Under the drive plate of a travelling carriage, this part carries the bearing of an upright pinion spindle and surrounds the 55 mm coupling above it. Measured down from the plate's underside on the pinion's axis, the 62 × 23.8 mm bearing ends at 64 mm and the teeth are loaded at 82.5 mm, with up to 2,600 N sideways and 860 N along the axis; the plate has a 60 mm locating bore and six holes for M4 screws on a 70 mm circle, and a guard of 78 mm diameter, held by three M3 screws midway between these on a 69 mm circle, must clamp the bearing's outer ring from below. The spindle goes in from below with coupling half and bearing on it, and the whole hangs through a carriage opening 82 mm wide, lengthened for mesh setting; 300 are made a year, for a dry hall.

Alignment governs this part: the bearing must sit square to the plate and in line with its bore. The bearing seat, the 3 mm high spigot and the face around it are therefore turned in one chucking, from 6061-T6 tube.

The bore is 57 mm, which passes the 55 mm coupling with 1 mm all round. It opens to 62 mm for the bearing and leaves a 2.5 mm shoulder above the outer ring. The seat is 23.6 mm deep, so the ring stands out 0.2 mm and the guard clamps it before touching the housing.

The outside is 78 mm, 2 mm clear of the opening on each side. That leaves 8 mm of wall round the bearing for the M3 threads and 10.5 mm above for the M4. Strength is no issue: 2,600 N × 82.5 mm = 215 N·m, on about 32,000 mm³ through the screw holes, gives 7 MPa. Aluminium is ample. The M4 threads are 12 mm deep, three diameters, because they are cut in aluminium. The housing is left bare.

The part in FreeCAD (millimetres):

```python
"""Bearing housing. Hangs from the face that bears on the adjusting plate, and shuts the coupling in."""

import math
import FreeCAD as App
import Part
from FreeCAD import Vector

PITCH = {3: 0.5, 4: 0.7, 5: 0.8, 6: 1, 8: 1.25}
EDGE = 0.5  # broken edges and lead-ins
RAIL_SEAT_Z = 57
RACK_SEAT_Z = 25
BLOCK_H = 40
CAR_T = 25
CAR_Z = RAIL_SEAT_Z + BLOCK_H
RECESS_DEPTH = 2
PLATE_Z = CAR_Z + CAR_T - RECESS_DEPTH
SPIGOT_H = 3
SPIGOT_PLAY = 0.03
PINION_Z = RACK_SEAT_Z + 1
PINION_L = 30
BEARING_OD = 62
BEARING_W = 23.8
BEARING_Z = PINION_Z + PINION_L
BEARING_NIP = 0.2  # the outer ring stands out of its seat, so that the guard clamps it
HOUSING_D, HOUSING_BORE, HOUSING_SPIGOT_D = 78, 57, 60
HOUSING_L, HOUSING_SEAT_L = PLATE_Z - BEARING_Z - BEARING_NIP, BEARING_W - BEARING_NIP
HOUSING_CIRCLE, HOUSING_TAP = 70, 12
GUARD_CIRCLE = 69
GUARD_TAP = 9
UP = Vector(0, 0, 1)
DOWN = Vector(0, 0, -1)


def bolt_circle(diameter, start=45, count=4):
    """Evenly spaced places on a circle."""
    angles = [math.radians(start + 360 * i / count) for i in range(count)]
    return [(diameter / 2 * math.cos(a), diameter / 2 * math.sin(a)) for a in angles]


def tap_drill(d, depth):
    """Radius and depth of the core hole under a blind thread."""
    return (d - PITCH[d]) / 2, depth + 3 * PITCH[d]


GUARD_SCREWS = bolt_circle(GUARD_CIRCLE, 30, 3)
HOUSING_SCREWS = bolt_circle(HOUSING_CIRCLE, 0, 6)

seat_top = HOUSING_SEAT_L - HOUSING_L
spigot_r = (HOUSING_SPIGOT_D - SPIGOT_PLAY) / 2
section = [
    (BEARING_OD / 2, -HOUSING_L + EDGE), (BEARING_OD / 2 + EDGE, -HOUSING_L),
    (HOUSING_D / 2 - EDGE, -HOUSING_L), (HOUSING_D / 2, -HOUSING_L + EDGE),
    (HOUSING_D / 2, -EDGE), (HOUSING_D / 2 - EDGE, 0), (spigot_r, 0),
    (spigot_r, SPIGOT_H - EDGE), (spigot_r - EDGE, SPIGOT_H),
    (HOUSING_BORE / 2, SPIGOT_H), (HOUSING_BORE / 2, seat_top), (BEARING_OD / 2, seat_top)]
wire = Part.makePolygon([Vector(x, 0, z) for x, z in section + section[:1]])
housing = Part.Face(wire).revolve(Vector(0, 0, 0), UP, 360)

for x, y in HOUSING_SCREWS:
    place = Vector(x, y, 0)
    housing = housing.cut(Part.makeCylinder(4 / 2, HOUSING_TAP, place, DOWN))
    housing = housing.cut(Part.makeCylinder(*tap_drill(4, HOUSING_TAP), place, DOWN))
for x, y in GUARD_SCREWS:
    place = Vector(x, y, -HOUSING_L)
    housing = housing.cut(Part.makeCylinder(3 / 2, GUARD_TAP, place, UP))
    housing = housing.cut(Part.makeCylinder(*tap_drill(3, GUARD_TAP), place, UP))

result = housing
Part.show(result)
```
